Please design the pin on which one side of a centrifuge bucket hangs and swings through 90 degrees. Take the inner face of the fork as datum.

Outwards, the fork has a 21.00 mm hole, 20 mm long, with a 0.8 mm chamfer at the datum. A loose spacer, 6.3 mm thick with a 16.2 mm bore, lies on its far face, and a DIN 471 ring for a 16 mm shaft retains the pin there.

Inwards, the aluminium bucket has a pocket with a round roof 25 mm wide. The roof runs from 0.5 to 11.3 mm from the datum, ending in a 2.3 mm corner radius. At speed the bucket pulls with 31 kN square to the pin, and the roof may see no more than 165 MPa. The joint is greased and wiped with ethanol. We need 16,000 a year.

The pocket's pressure limit sets the head. It is 24.9 mm across and 11 mm long, 0.3 mm short of the pocket's floor. A 2.5 mm nose radius clears the pocket's corner and leaves 8 mm bearing: 31,000 / (8 x 25) = 155 MPa.

That load acts 4.5 mm from the fork, whose chamfer adds 0.8 mm. Bending where the seat begins is 31,000 x 5.3 / 915 = 180 MPa, and about a third more inside it. A 0.8 mm radius eases the step under the head.

The seat is 21.045 mm, a 0.045 mm press fit. It ends 0.2 mm short of the fork's far face so that the spacer lands on the fork. The tail drops to 16 mm, with a 1.1 mm groove placed to leave the spacer 0.2 mm of play.

I turn it from 420 stainless, harden it to 48 HRC against wear in the swinging joint, and grind head and seat.

The model, in CadQuery:

```python
"""Pivot pin."""

import cadquery as cq

FORK_IN = 66.5
SPOT_Y = 86.5
PIN_L, TAIL_D, HEAD_L, HEAD_NOSE = 29.5, 16, 11, 2.5
PIN_D, PIN_PRESS, PIN_ROOT, SEAT_L = 21, 0.045, 0.8, SPOT_Y - FORK_IN - 0.2  # the seat in the fork bears 31 kN
POCKET_D, HEAD_PLAY = 25, 0.1
SPACER_L = 6.3
SPACER_PLAY = 0.2
RING_GROOVE_D = 15.2
RING_GROOVE_W = 1.1
RING_Z = SPOT_Y - FORK_IN + SPACER_L + SPACER_PLAY

head, seat, tail = (POCKET_D - HEAD_PLAY) / 2, (PIN_D + PIN_PRESS) / 2, TAIL_D / 2

pin = (
    cq.Workplane("XZ")
    .moveTo(0, -HEAD_L)
    # head
    .lineTo(head - HEAD_NOSE, -HEAD_L)
    .tangentArcPoint((head, -HEAD_L + HEAD_NOSE), relative=False)
    .lineTo(head, 0)
    # seat
    .lineTo(seat + PIN_ROOT, 0)
    .tangentArcPoint((seat, PIN_ROOT), relative=False)
    .lineTo(seat, SEAT_L - 0.3)
    .lineTo(seat - 0.3, SEAT_L)
    # tail, with the ring groove
    .lineTo(tail + 0.5, SEAT_L)
    .tangentArcPoint((tail, SEAT_L + 0.5), relative=False)
    .lineTo(tail, RING_Z)
    .lineTo(RING_GROOVE_D / 2, RING_Z)
    .lineTo(RING_GROOVE_D / 2, RING_Z + RING_GROOVE_W)
    .lineTo(tail, RING_Z + RING_GROOVE_W)
    .lineTo(tail, PIN_L - 0.8)
    .lineTo(tail - 0.8, PIN_L)
    .lineTo(0, PIN_L)
    .close()
    .revolve(360, (0, 0, 0), (0, 1, 0))
)

result = pin
```
